Right wall of a clean-room rack for film frames; it also carries the latch. Datum: front lower inner corner; x outward, y rearward, z up, mm.

- 25 frames, 212 across flats, 1.2 thick, 1.6 N each: undersides at z 12.5 + 4.8n. Opposite plate 198 away; total side play 1 to 2.5.
- Cover sheet, 2 thick, at z 143.
- Top plate, y 40–148, z 147–158: M4 at y 65, 123; 3 mm dowels, 4 proud, at y 59.5, 128.5; all z 152.5.
- Crossbar 20 × 4, entering 8, y 121, z 5.5–9.5; M3 from below, x 4.5.
- Stop bar inside, y 176: M3 at z 33.6, 110.4.
- Latch: 3 mm wire, arms 22 long at z 3.8 and 144.5, on M2 shoulder screws at x 6, y 16. Sprung upward; pushed down 1.8 to turn clockwise from 78° (parked) to 136.5° (shut) from +x. Load 60 N.
- Stacking pins above and below: 5 diameter, 5 high, x 6, y 106.

1,000 yearly.

Seat height governs, so the plate is milled from 6063-T6 and anodised, with all grooves zeroed on the base. They are 3.8 high and 8 deep, leaving 1.0 mm ribs and 2 mm of side play, and run straight through for one cutter pass each. A 6 mm bevel and ribs narrowed to 0.3 mm lead frames in. The 12 mm thickness leaves 4 mm behind the grooves.

For the latch, the first 40 mm are lowered to z 138, which gives the upper arm and its spring room, and raised 4 mm underneath for the lower arm. Two notches, 1.3 mm deep, hold that arm parked and shut; a lug stops the closing turn, while the 60 N runs along the arms into the shoulder screws. The parked upright lies in a channel 3 mm deep in the outer face, flush with it. That leaves 1 mm of wall behind each groove, with the ribs between as support.

The latch's upper eye stands in front of the cover groove, from x 2.5 outward, and a cover sheet 212 wide like the frames would strike it: even hard against the opposite groove, its edge comes to x 6. The sheet's designer is therefore asked to cut it 207 wide. Slid in hard against the opposite groove with the latch parked, it reaches x 2 at most, even where the 1 mm radii at the root stop it, and passes the eye by 0.5. Pushed over to this side, it keeps 1 mm in the opposite groove. It must end behind y 40, clear of the upper arm. The stop bars reach up to z 145 and halt it at y 171, so it may be 131 long at most. The groove here is drawn to suit, 3 high and 8 deep from y 40 to the rear.

The upper stacking pin is pressed in. Below, a 5.5 × 7 slot takes up differences in span.

The model, in CadQuery:

```python
"""Right plate."""

import cadquery as cq
from math import atan2, degrees, radians, sqrt, tan

LEFT, RIGHT = -1, 1
SIDES = (LEFT, RIGHT)
SEAT = {3: 2.98, 5: 4.98}  # pin: the reamer for its press fit
M3, M4 = dict(clear=3.4, bore=6), dict(clear=4.5, bore=8)  # ISO 4762
M3_LOW = M3  # DIN 7984
M2_SHOULDER = dict(d=2, pitch=0.4)  # low head shoulder screw
WIDTH, DEPTH, HEIGHT, PLATE = 222, 212, 158, 12
SPAN = WIDTH - 2 * PLATE
ENTRY_BEVEL, FRONT_R = 6, 2
SLOTS, PITCH, FIRST_SEAT = 25, 4.8, 12.5
SLOT_W, SLOT_DEPTH = 3.8, 8
RIB_CHAMFER, RIB_ANGLE = 0.35, 30
POINT_L, POINT_ANGLE = 4, 45  # the ribs are pointed where a frame first meets the bevel
SLOT_Z = [FIRST_SEAT + SLOT_W / 2 + i * PITCH for i in range(SLOTS)]
COVER_W, COVER_R, COVER_Z = 3, 1, 144.5  # groove for an optional cover sheet, 207 wide to pass the latch's eye
STACK_D, STACK_PROUD, STACK_Y = 5, 5, DEPTH / 2
STACK_L = 12
SOCKET_D, SOCKET_L, SOCKET_DEPTH = 5.5, 7, 6  # a slot takes the pin of the rack below
TOP_T = 11
TOP_Y = 94
TOP_Z = HEIGHT - TOP_T
ISLAND_PITCH = 58
TOP_SCREW, TOP_SINK = M4, 4.5
TOP_SCREWS = [(TOP_Y + s * ISLAND_PITCH / 2, TOP_Z + TOP_T / 2) for s in SIDES]
DOWEL_PITCH = 69
DOWEL_HOLE, DOWEL_DEPTH = 3.04, 5
DOWELS = [(TOP_Y + s * DOWEL_PITCH / 2, TOP_Z + TOP_T / 2) for s in SIDES]
BAR_T = 4
BAR_Y = 121
BAR_Z = 7.5
MORTISE_W, MORTISE_T, MORTISE_DEPTH = 21, 4.2, 9
MORTISE_Z = BAR_Z + (MORTISE_T - BAR_T) / 2
BAR_SCREW = M3
BAR_SINK = 3.2
BAR_SCREW_X = 4.5
STOP_W = 10
STOP_T = 6
STOP_R = 1
STOP_Y = 176
STOP_SCREW = M3_LOW
STOP_SINK = 2
STOP_SCREWS = [(STOP_Y, SLOT_Z[i]) for i in (4, -5)]
FRAME_D = 228
FRAME_HOME = STOP_Y - STOP_W / 2 + STOP_R - sqrt((FRAME_D / 2 + STOP_R) ** 2 - (SPAN / 2 - STOP_T + STOP_R) ** 2)
NOSE_L, NOSE_BOTTOM, NOSE_TOP = 40, 4, 138
NOSE_R = 3  # inside corners of the steps
CHANNEL_Y, CHANNEL_R = 37.5, 3
LATCH_X, LATCH_Y = PLATE / 2, 16
LATCH_AXIS = (SPAN / 2 + LATCH_X, LATCH_Y)
WIRE_D = 3
FLAT_L = 14
FLAT_W = 1.96 * WIRE_D
EYE_END = 3
LATCH_SCREW = M2_SHOULDER
LATCH_THREAD = 4.4
LATCH_CORE = 5
NOTCH_L, NOTCH_W, NOTCH_DEPTH, NOTCH_BACK, NOTCH_R = 25, 6.4, 1.3, 4.5, 2
NOTCH_Z = NOSE_BOTTOM + NOTCH_DEPTH
LIP_END = 25  # the outer lip of the parked notch ends blunt at this y
ARM = cq.Vector(PLATE - WIRE_D / 2 - LATCH_X, CHANNEL_Y - LATCH_Y, 0)
PARKED = degrees(atan2(ARM.y, ARM.x))
PAST_CENTRE, LUG_W, LUG_Y = 3, 3.5, 22
SHUT = degrees(atan2(FRAME_HOME - LATCH_Y, -LATCH_AXIS[0])) - PAST_CENTRE
NOTCH_PLAY = degrees(atan2((NOTCH_W - FLAT_W) / 2, FLAT_L - EYE_END))
NOTCHES = (PARKED, SHUT + NOTCH_PLAY)
RELIEF_D, RELIEF_DEPTH, RELIEF_BACK = 6, 4.5, 2.5  # room for the lower bend, from the notch into the channel
RELIEF = cq.Vector(LATCH_X, LATCH_Y, NOTCH_Z) + ARM.normalized() * (ARM.Length - RELIEF_BACK)


def slot_mouths(plane, angle):
    """The chamfers of all slots, on a face at x = 0."""
    depth = SLOT_W / 2
    outer = SLOT_W / 2 + RIB_CHAMFER
    inner = outer - depth * tan(radians(angle))
    mouths = cq.Workplane(plane)
    for z in SLOT_Z:
        mouths = mouths.polyline(
            [(0, z - outer), (depth, z - inner), (depth, z + inner), (0, z + outer)]
        ).close()
    return mouths


def side_plate():
    """What both plates share. Origin: front lower corner of the ribbed face; the outside is at +x."""
    plate = (
        cq.Workplane("XY")
        .box(PLATE, DEPTH, HEIGHT, centered=False)
        .edges("|Z and <X and <Y")
        .chamfer(ENTRY_BEVEL)
        .edges("|Z and >X and <Y")
        .fillet(FRONT_R)
    )

    slots = (
        cq.Workplane("XZ")
        .pushPoints([(0, z) for z in SLOT_Z])
        .rect(2 * SLOT_DEPTH, SLOT_W)
        .extrude(-DEPTH)
    )
    cover_groove = (
        cq.Workplane("XZ", origin=(0, 0, COVER_Z))
        .rect(2 * SLOT_DEPTH, COVER_W)
        .extrude(-DEPTH)
        .edges("|Y")
        .fillet(COVER_R)
    )
    bevel = cq.Plane(origin=(0, ENTRY_BEVEL, 0), xDir=(1, 1, 0), normal=(1, -1, 0))
    plate = (
        plate.cut(slots)
        .cut(slot_mouths(cq.Plane.named("XZ"), RIB_ANGLE).extrude(-DEPTH))
        .cut(cover_groove)
        .cut(slot_mouths(bevel, POINT_ANGLE).extrude(POINT_L, both=True))
    )

    mortise = (
        cq.Workplane("YZ")
        .pushPoints([(BAR_Y, MORTISE_Z)])
        .slot2D(MORTISE_W, MORTISE_T)
        .extrude(MORTISE_DEPTH)
    )
    plate = plate.cut(mortise)

    for screw, sink, places in (TOP_SCREW, TOP_SINK, TOP_SCREWS), (STOP_SCREW, STOP_SINK, STOP_SCREWS):
        plate = (
            plate.copyWorkplane(cq.Workplane("YZ", origin=(PLATE, 0, 0)))
            .pushPoints(places)
            .cboreHole(screw["clear"], screw["bore"], sink)
        )

    dowel_holes = cq.Workplane("YZ").pushPoints(DOWELS).circle(DOWEL_HOLE / 2).extrude(DOWEL_DEPTH)
    stack_hole = (
        cq.Workplane("XY", origin=(PLATE / 2, STACK_Y, HEIGHT))
        .circle(SEAT[STACK_D] / 2)
        .extrude(-(STACK_L - STACK_PROUD))
    )
    return (
        plate.cut(dowel_holes)
        .cut(stack_hole)
        .copyWorkplane(cq.Workplane("YX"))
        .pushPoints([(BAR_Y, BAR_SCREW_X)])
        .cboreHole(BAR_SCREW["clear"], BAR_SCREW["bore"], BAR_SINK, BAR_Z)
    )


def latch_notch(angle):
    return (
        cq.Workplane("XY")
        .box(NOTCH_L, NOTCH_W, NOTCH_Z, centered=(False, True, False))
        .edges("|Z")
        .fillet(NOTCH_R)
        .translate((-NOTCH_BACK, 0, 0))
        .rotate((0, 0, 0), (0, 0, 1), angle)
        .translate((LATCH_X, LATCH_Y, 0))
    )


def nose_step():
    """The nose is lowered, where the latch's upper arm swings."""
    return (
        cq.Workplane("XY")
        .box(PLATE, NOSE_L, HEIGHT, centered=False)
        .edges("|X and >Y and <Z")
        .fillet(NOSE_R)
        .translate((0, 0, NOSE_TOP))
    )


channel = (
    cq.Workplane("XY", origin=(PLATE - WIRE_D + CHANNEL_R, CHANNEL_Y, 0))
    .circle(CHANNEL_R)
    .extrude(HEIGHT)
)
step = (
    cq.Workplane("XY")
    .polyline([(0, 0), (PLATE, 0), (PLATE, NOSE_L), (LUG_W, NOSE_L), (LUG_W, LUG_Y), (0, LUG_Y)])
    .close()
    .extrude(NOSE_BOTTOM)
    .edges("|Z")
    .edges(">Y")
    .edges("<X")
    .fillet(NOSE_R)
)
plate = side_plate().cut(nose_step()).cut(channel).cut(step)

for angle in NOTCHES:
    plate = plate.cut(latch_notch(angle))
lip_gap = (
    cq.Workplane("XY")
    .box(PLATE, RELIEF.y - LIP_END, NOTCH_Z, centered=False)
    .translate((LATCH_X + NOTCH_W / 2, LIP_END, 0))
)
relief = (
    cq.Workplane("XY", origin=RELIEF.toTuple())
    .circle(RELIEF_D / 2)
    .extrude(RELIEF_DEPTH, both=True)
)
plate = plate.cut(lip_gap).cut(relief)

for z in (NOTCH_Z, NOSE_TOP):
    latch_axis = cq.Workplane("XY", origin=(LATCH_X, LATCH_Y, z))
    thread = latch_axis.circle(LATCH_SCREW["d"] / 2).extrude(LATCH_THREAD, both=True)
    plate = plate.cut(thread)
    latch_axis = cq.Workplane("XY", origin=(LATCH_X, LATCH_Y, z))
    core = latch_axis.circle((LATCH_SCREW["d"] - LATCH_SCREW["pitch"]) / 2).extrude(LATCH_CORE, both=True)
    plate = plate.cut(core)

socket = (
    cq.Workplane("XY", origin=(PLATE / 2, STACK_Y, 0))
    .slot2D(SOCKET_L, SOCKET_D)
    .extrude(SOCKET_DEPTH)
)

result = plate.cut(socket)
```
